A shaft-mounted gearmotor is kept from turning by an arm that ends in a rubber bush. Design the cheek that holds one end of that bush; a pair holds it, so 40 a year.

Datum: the rear face of a square cross tube, which spans 90 to 170 mm above the floor. The bush's axis is parallel to the tube, 45 mm behind that face and 120 above the floor. Its inner sleeve is 24 long and takes an M10 bolt, tightened to 20 N m, which gives about 10 kN. The cheeks stand 24.5 apart, so that the bush drops in after painting, and the bolt must then draw them onto the sleeve.

The drive makes the arm push up or down with up to 740 N. The gearmotor leans over toward the tube, and its weight adds about 115 N downward, which makes 855 N. The bush may sit 3 mm nearer to the tube or farther from it than planned. Leave room for a 20 mm washer.

The cheek has to be stiff up and down but yield sideways. A flat plate on edge does both, so it is laser-cut from 6 mm S235 and welded to the tube.

It is 40 high with a round end about the bush's axis. If one cheek took the whole 855 N, the root would see 855 x 45 = 38 N m, or 24 MPa.

Thickness is settled by the clamping. Closing 0.5 mm bends each cheek by 0.25, which takes about 1.2 kN at 6 mm. At 12 mm it would take eight times that, and the bolt's 10 kN would be spent on bending instead of gripping the sleeve. The price is a root stress near yield when the bolt is first tightened, if the tube wall doesn't give.

The bolt hole is a slot 11 wide with 6 between its end centres, lying toward the tube. It takes up 3 mm either way, and the arm pushes square to it, so the load doesn't slide the bolt.

The model, in FreeCAD:

```python
"""Torque fork: one cheek. The origin lies on the bush's axis, halfway through the plate, and x runs toward the tube."""

import FreeCAD as App
import Part
from FreeCAD import Vector

CLEAR = {3: 3.4, 4: 4.5, 5: 5.5, 6: 6.6, 8: 9, 10: 11, 12: 13.5}  # ISO 273 medium
WHEEL_Y = 495
TUBE = 80
REAR_CROSS_Y = 220
REAR_FACE = REAR_CROSS_Y + TUBE / 2
ARM_L = 190
ARM_EYE_Y = WHEEL_Y - ARM_L
FORK_T, FORK_W, FORK_SLOT = 6, 40, 6

z = -FORK_T / 2
r = FORK_W / 2
length = ARM_EYE_Y - REAR_FACE
outline = Part.Wire([
    Part.Arc(Vector(0, r, z), Vector(-r, 0, z), Vector(0, -r, z)).toShape(),
    Part.LineSegment(Vector(0, -r, z), Vector(length, -r, z)).toShape(),
    Part.LineSegment(Vector(length, -r, z), Vector(length, r, z)).toShape(),
    Part.LineSegment(Vector(length, r, z), Vector(0, r, z)).toShape(),
])
fork = Part.Face(outline).extrude(Vector(0, 0, FORK_T))

# takes up the weldment's error; the arm pushes square to it
c = FORK_SLOT / 2
r = CLEAR[10] / 2
outline = Part.Wire([
    Part.Arc(Vector(-c, r, z), Vector(-c - r, 0, z), Vector(-c, -r, z)).toShape(),
    Part.LineSegment(Vector(-c, -r, z), Vector(c, -r, z)).toShape(),
    Part.Arc(Vector(c, -r, z), Vector(c + r, 0, z), Vector(c, r, z)).toShape(),
    Part.LineSegment(Vector(c, r, z), Vector(-c, r, z)).toShape(),
])
slot = Part.Face(outline).extrude(Vector(0, 0, FORK_T))
fork = fork.cut(slot)

result = fork
Part.show(result)
```
